Lower housing of an excavator's swing reducer. Heights are from the top of its seat, on the shaft's axis.

- Seat: bore 220 mm, 37 mm deep; a 20 mm dowel stands 20 mm proud at 140 mm radius.
- Inside: shaft seal 180 × 15 mm from −51 to −36; spherical roller bearings 180 × 46 mm from −35 to 11 and 160 × 40 mm from 55 to 95.
- Below: the pinion's teeth begin at −79.
- Above: a ring gear, 340 mm outside, lands at 110 and has a recess 282 mm wide and 6 mm deep.
- Twelve M16 studs on a 308 mm circle pass through gear and case and screw 25 mm into the seat, 15° either side of the dowel's line and then every 30°.

The pinion loads the lower bearing with 304 kN and the upper with 170 kN, and 9.8 kNm of torque goes into the seat. It holds gear oil, which must drain sideways. 100 a year.

Both bearings and both joints must share one axis, so this is a lathe part. At 100 a year I turn it from solid S355 and save the pattern for a casting.

The two bearing bores are 0.03 mm under size for a firm fit. Between them a land of 148 mm bore, from 11 to 55, gives each outer ring a shoulder to seat against. Round the lower bearing 20 mm of wall remains inside the spigot, and the 304 kN presses the bore with 304,000 / (180 × 46) = 37 MPa.

The spigot is 219.94 mm, so it enters the seat with 0.06 mm of play and centres the pinion. On top, a 5 mm pilot of 281.9 mm centres the gear. Twelve 17.5 mm holes let the studs through. A reamed hole, 30 mm deep, takes the dowel against the torque. The drain is an M14 port in the side at 24 mm height, drilled through to the bore.

CAD program (CadQuery, mm):

```python
"""Reducer case. The bearing seats are N7, and the shaft holds each outer ring against its shoulder. A pilot centres the ring gear. The joints above it are sealed with liquid gasket"""

import cadquery as cq

CLEAR = {3: 3.4, 4: 4.5, 5: 5.5, 6: 6.6, 8: 9, 10: 11, 12: 13.5, 16: 17.5, 20: 22, 24: 25}  # clearance holes
DOWEL = (20, 40)
REDUCER_D = 340
CASE_TOP = 110
SPIGOT_D = 220
SPIGOT_PLAY = 0.06
PILOT_D = 282
PILOT = 5

REDUCER_BOLTS = cq.Workplane("XY", origin=(0, 0, CASE_TOP))
REDUCER_DRAIN = cq.Workplane("YZ", origin=(REDUCER_D / 2, 0, 0))
REDUCER_DOWEL = (0, 140)

spigot, pilot, top, upper, lower = (SPIGOT_D - SPIGOT_PLAY) / 2, PILOT_D / 2 - 0.05, CASE_TOP + PILOT, (160 - 0.03) / 2, (180 - 0.03) / 2

part = (
    cq.Workplane("XZ")
    .polyline([
        (91, -52), (spigot - 2, -52), (spigot, -50), (spigot, 0), (REDUCER_D / 2 - 1, 0), (REDUCER_D / 2, 1), (REDUCER_D / 2, CASE_TOP - 1), (REDUCER_D / 2 - 1, CASE_TOP),
        (pilot, CASE_TOP), (pilot, top - 1), (pilot - 1, top), (81, top), (upper, top - 1), (upper, 55), (74, 55), (74, 11), (lower, 11), (lower, -51),
    ])
    .close()
    .revolve(360, (0, 0), (0, 1))
    .copyWorkplane(REDUCER_BOLTS)
    .polarArray(154, 15, 360, 12)
    .hole(CLEAR[16])
    .copyWorkplane(cq.Workplane("XY"))
    .pushPoints([REDUCER_DOWEL])
    .circle((DOWEL[0] + 0.03) / 2)
    .cutBlind(30)
    .copyWorkplane(REDUCER_DRAIN)
    .pushPoints([(0, 24)])
    .cboreHole(12.5, 14, 16, 110)
)

result = part
```
